- Carries torque along a robot's forearm, from a gear wheel at the elbow to a reducer at the front.
- Datum: the bottom of the wheel's bore, which is 39.55 mm in diameter and 46 mm deep.
- At the other end a coupling has a hexagon hole 34.03 mm across flats, from 386 to 419 mm.
- A second shaft, 25 mm in diameter, turns inside this one at a different speed.
- 8 N m continuous, 20 N m peak, reversing; up to 2,050 rpm.
- The aluminium forearm grows more than steel as it warms, so no axial force may build up.
- Yearly need: 30.

Something must pass through the middle, so this is a tube: C45 precision tube, 40 mm outside with a 5 mm wall. The 30 mm bore leaves 2.5 mm round the inner shaft. Tube is bought straight and round, so only the ends need work after sawing to 412 mm.

The rear 50 mm is ground to 39.6 mm, which gives 0.05 mm of interference in the wheel. That end is fixed.

The front 28 mm is ground too, then milled to a hexagon 34 mm across flats. It slides in the coupling with 0.03 mm of play. Its shoulder stops 2 mm short of the coupling, and its end stays 7 mm inside, so the forearm can grow or shrink freely.

The weakest section is the hexagon, where the flats leave 2 mm of wall. At 20 N m the shear there is about 20,000/(2 × 804 × 2) = 6 MPa. Stiffness and fit, not strength, set the size.

The model, in OpenSCAD:

```openscad
// Roll shaft. Pressed into its wheel; its hexagon floats in the coupling, 2 short of the shoulder.

$fn = 96;

ROLL_GEAR_IN_L = 48;
CASE_X = [140, 240];
FOREARM_X = 258;
FOREARM_SPIGOT = [190, 6];
GEAR_PLANE = 52;  // from the motors' faces
FOREARM_LEN = 442;
ROLL_HEX = 34;
ROLL_TUBE = [40, 5, 39.6];  // diameter, wall, ground diameter

ROLL_SHOULDER = FOREARM_X - FOREARM_SPIGOT[1] + 2 - CASE_X[0] - GEAR_PLANE;
WHEEL_L = ROLL_SHOULDER + 28;
TUBE_GRIP = 46;
COUPLING_L = 30;
WHEEL_X = CASE_X[0] + GEAR_PLANE;  // from the elbow axis
ROLL_INPUT_X = FOREARM_X + FOREARM_LEN - ROLL_GEAR_IN_L;
TUBE_X = [WHEEL_X + WHEEL_L - TUBE_GRIP, ROLL_INPUT_X - 4];
TUBE_SEATS = [TUBE_GRIP + 4, COUPLING_L - 2];  // ground lengths at the rear and the front
SHAFT_L = TUBE_X[1] - TUBE_X[0];

eps = 0.01;

module rod(d, z0, z1) {
    translate([0, 0, z0]) cylinder(d = d, h = z1 - z0);
}

// Flats face along x.
module hexagon(across) {
    rotate(30) circle(d = across / cos(30), $fn = 6);
}

difference() {
    union() {
        // ground seat for the wheel
        rod(ROLL_TUBE[2], 0, TUBE_SEATS[0] + 1);
        rod(ROLL_TUBE[0], TUBE_SEATS[0], SHAFT_L - TUBE_SEATS[1]);
        // hexagon for the coupling, rooted in the tube
        translate([0, 0, SHAFT_L - TUBE_SEATS[1] - 1])
            linear_extrude(TUBE_SEATS[1] + 1) hexagon(ROLL_HEX);
    }
    // bore
    rod(ROLL_TUBE[0] - 2 * ROLL_TUBE[1], -eps, SHAFT_L + eps);
}
```
